This panel closes the flat underside of one half of an aeroplane's wing and spaces the ribs. Sixty a year, for left and right. Dimensions in mm: x from the centreline, y aft from the leading edge.

- It lies in a rebate 1.5 deep, from y = 9 to 219 and out to x = 953, with corners of radius 9. A centre plate ends at x = 52.
- A 0.1 glass facing is laminated to each face.
- Rib tabs, 10 long, stand at y = 40 and 190. Inner rib faces: 1.5 thick at x = 440.65, 497.85, 564.65, 629.85, 924; 2 thick at 180.15, 237.85; 3 thick at 56, 115, 340, 725, 825.
- Removable hatches, corner radius 3: 42 × 76 at (210, 130), 42 × 60 at (470, 128), 50 × 60 at (598, 144.7).
- Cooling air must leave behind the first hatch.
- Air load: about 330 Pa. Mass: at most 40 g.

With glass on both faces, the panel only has to hold them apart and carry shear, so a light core is enough. I use 1 mm foam sheet. At 150 kg/m³ its 0.18 m² weighs about 27 g; birch plywood of the same thickness would weigh over 100 g. Core and facings make 1.2 mm, which leaves room for glue in the 1.5 mm rebate.

The laser cuts the outline and all openings in one pass, so their spacing is as good as the machine's. Twenty-four slots, 0.2 mm larger than the tabs, set the twelve ribs without a jig. The outline stays 0.15 mm inside the rebate for the bond line.

Hatch openings leave 0.4 mm all round. Three air slots, each 8 × 34 mm, lie behind the first hatch. The part is flat and plain on both faces, so the same piece, turned over, fits the other wing half.

CAD program (FreeCAD, mm):

```python
"""Lower skin."""

import FreeCAD as App
import Part
from FreeCAD import Vector

SIDES = (-1, 1)
GLUE = 0.15  # bond line against routed foam
PLAY = 0.2  # of a tab in its slot
PLY = 3
THIN_PLY = 2
LIGHT_PLY = 1.5
HATCH_GAP = 0.4
CHORD = 258
LOWER_CORE = 1
CELL_Y, CELL_END, CELL_CORNER, REBATE = (12, 216), 950, 6, 3
TIP_RIB_X = 924
SKIN_RIB_X = (56, 115, 340, 725, 825)
SERVO_MOUNT_X = 590
PLATE_HALF = 52
RIB_TABS = (40, 190)
RIB_TAB = 10
AILERON_SERVO = (150, 11.5)
SENSOR_AT = (470, 128)
WING_HATCH_EDGE = 5
MOTOR_X = 210
NACELLE_WIDTH = 60
ESC_Y = 130
VENTS, VENT_Y = (-16, 0, 16), (176, 210)  # cooling air leaves under the wing
SERVO_CASE = (22.8, 12.2)
SERVO_AXIS = 6.1
SERVO_MIDDLE = SERVO_AXIS - SERVO_CASE[0] / 2
WING_HATCHES = {  # under the port wing: middle, size, and for each screw the edge (inner -1, outer 1) and the place along it
    "controller": ((MOTOR_X, ESC_Y), (42, 76), [(-1, 0), (1, 0)]),
    "sensor": (SENSOR_AT, (42, 60), [(-1, -25), (1, 25)]),
    "servo": ((SERVO_MOUNT_X + 8, AILERON_SERVO[0] + SERVO_MIDDLE), (50, 60), [(-1, -25), (-1, 25), (1, -25), (1, 25)]),
}
CHEEK_HALF = NACELLE_WIDTH / 2 - GLUE - THIN_PLY  # between the cheeks
LUG_TAIL = CHEEK_HALF - WING_HATCHES["controller"][1][0] / 2 + WING_HATCH_EDGE  # from a hatch screw to the rib beside it
CHEEK_X = (MOTOR_X - CHEEK_HALF - THIN_PLY, MOTOR_X + CHEEK_HALF)
RIB_X = [*[x + edge * (size[0] / 2 - WING_HATCH_EDGE + LUG_TAIL) - LIGHT_PLY * (edge < 0) for (x, _), size, _ in map(WING_HATCHES.get, ("sensor", "servo")) for edge in SIDES], TIP_RIB_X]


def patch(u0, u1, v0, v1, radius=0):
    """A rectangle between limits, as thick as the skin."""
    box = Part.makeBox(u1 - u0, v1 - v0, LOWER_CORE, Vector(u0, v0, 0))
    if radius:
        upright = [e for e in box.Edges if e.BoundBox.ZLength > LOWER_CORE / 2]
        box = box.makeFillet(radius, upright)
    return box


def slot(u0, u1, v0, v1):
    """The room for a tab between these limits."""
    return patch(min(u0, u1) - PLAY / 2, max(u0, u1) + PLAY / 2, min(v0, v1) - PLAY / 2, max(v0, v1) + PLAY / 2)


def about(middle, length):
    return middle - length / 2, middle + length / 2


def rebate_limits(inset=0):
    return CELL_END + REBATE - inset, CELL_Y[0] - REBATE + inset, CELL_Y[1] + REBATE - inset, CELL_CORNER + REBATE - inset


def hatch_patch(name, gap=0):
    (x, y), (width, length), _ = WING_HATCHES[name]
    return patch(*about(x, width + 2 * gap), *about(y, length + 2 * gap), 3 + gap)


end, front, back, corner = rebate_limits(GLUE)
skin = patch(0, end, front, back, corner)
cuts = [patch(0, PLATE_HALF + GLUE, 0, CHORD)]
for x in VENTS:
    cuts.append(patch(*about(MOTOR_X + x, 8), *VENT_Y, 3))
for name in WING_HATCHES:
    cuts.append(hatch_patch(name, HATCH_GAP))
for places, rib in ((RIB_X, LIGHT_PLY), (CHEEK_X, THIN_PLY), (SKIN_RIB_X, PLY)):
    for x in places:
        for y in RIB_TABS:
            cuts.append(slot(x, x + rib, *about(y, RIB_TAB)))

result = skin.cut(cuts)
Part.show(result)
```
